Under a spraying drone's tank, a pump and a flow meter need a carrier, 120 a year. All positions are from the tank's centre, seen from above.

The carrier lies against the flat undersides of clamps, each 11 mm wide in x and 40 mm long in y, at (±48, ±70). Eight M4 screws pass up through it at x = ±48, y = ±56 and ±84. They find threads in a moulded tank, whose positions vary by about 1 mm.

The pump hangs below on four M4 screws at (-182 ±12, -12 ±20) and weighs 0.39 kg. The meter hangs on two M3 bolts at (-112, 56) and (-84, 56). A 48 mm outlet cap comes down through the carrier's level at (0, 0) and is unscrewed by hand. Four thin leads pass down at (-156, 36) in a grommet for an 18 mm hole.

Hard landings reach 16 g. Everything gets wet with chemicals.

The pump hangs well outside the clamps. At 16 g it pulls with 0.39 x 157 = 61 N, at most 118 mm beyond the inboard end of the opening between clamps and pump: 7.2 N m. There the plate has two strips, together about 118 mm wide. At 2 mm thick they bend at roughly 90 MPa. In 7075 that leaves a wide margin without any folded edge, so the part is a flat laser blank.

The outline narrows toward the pump, where the moment fades. A 72 x 150 mm opening in the middle gives fingers room round the outlet cap. A second one, 84 x 66 mm, takes weight out between clamps and pump.

The eight tank holes are 6.5 mm, so each M4 screw can shift 1.25 mm to find its thread; thick washers must cover them. Pump and meter have machined or moulded patterns and get normal clearance holes.

CAD program (CadQuery, mm):

```python
"""Pump plate."""

import cadquery as cq

CLEAR = {3: 3.4, 4: 4.5, 5: 5.5}
FLOAT_HOLE = 6.5
PLATE_T = 2
PUMP_LEAD_HOLE = (-156, 36)
LEAD_HOLE_D = 18
BAR_D = 16
LEG_Y = 70
BAR_CLAMP = dict(bore=BAR_D, width=40, height=15, thick=11, pitch=28)
BAR_CLAMP_X = 48
BELLY_INSERTS = [(x, y + d * BAR_CLAMP["pitch"] / 2) for x in (-BAR_CLAMP_X, BAR_CLAMP_X) for y in (-LEG_Y, LEG_Y) for d in (-1, 1)]
PUMP_AT = (-182, -12)
PUMP_SCREWS = [(x, y) for x in (-12, 12) for y in (-20, 20)]
METER_AT = (-98, 76)
METER_SCREWS = [(-14, -20), (14, -20)]
PUMP_HOLES = [(PUMP_AT[0] + x, PUMP_AT[1] + y) for x, y in PUMP_SCREWS]
METER_HOLES = [(METER_AT[0] + x, METER_AT[1] + y) for x, y in METER_SCREWS]

edge, end = LEG_Y + BAR_CLAMP["width"] / 2 + 3, PUMP_AT[0] - 20
outline = [(BAR_CLAMP_X + 9, -edge), (BAR_CLAMP_X + 9, edge), (-130, edge), (end, 18), (end, -42), (-BAR_CLAMP_X - 12, -edge)]


def window(x, length, width):
    return cq.Workplane("XY").center(x, 0).rect(length, width).extrude(PLATE_T).edges("|Z").fillet(14)


plate = (
    cq.Workplane("XY")
    .polyline(outline)
    .close()
    .extrude(PLATE_T)
    .edges("|Z")
    .fillet(6)
    .cut(window(0, 72, 150))
    .cut(window(-106, 84, 66))
    .faces(">Z")
    .workplane(origin=(0, 0, PLATE_T))
    .pushPoints(BELLY_INSERTS)
    .hole(FLOAT_HOLE)
    .pushPoints(PUMP_HOLES)
    .hole(CLEAR[4])
    .pushPoints(METER_HOLES)
    .hole(CLEAR[3])
    .pushPoints([PUMP_LEAD_HOLE])
    .hole(LEAD_HOLE_D)
)

result = plate
```
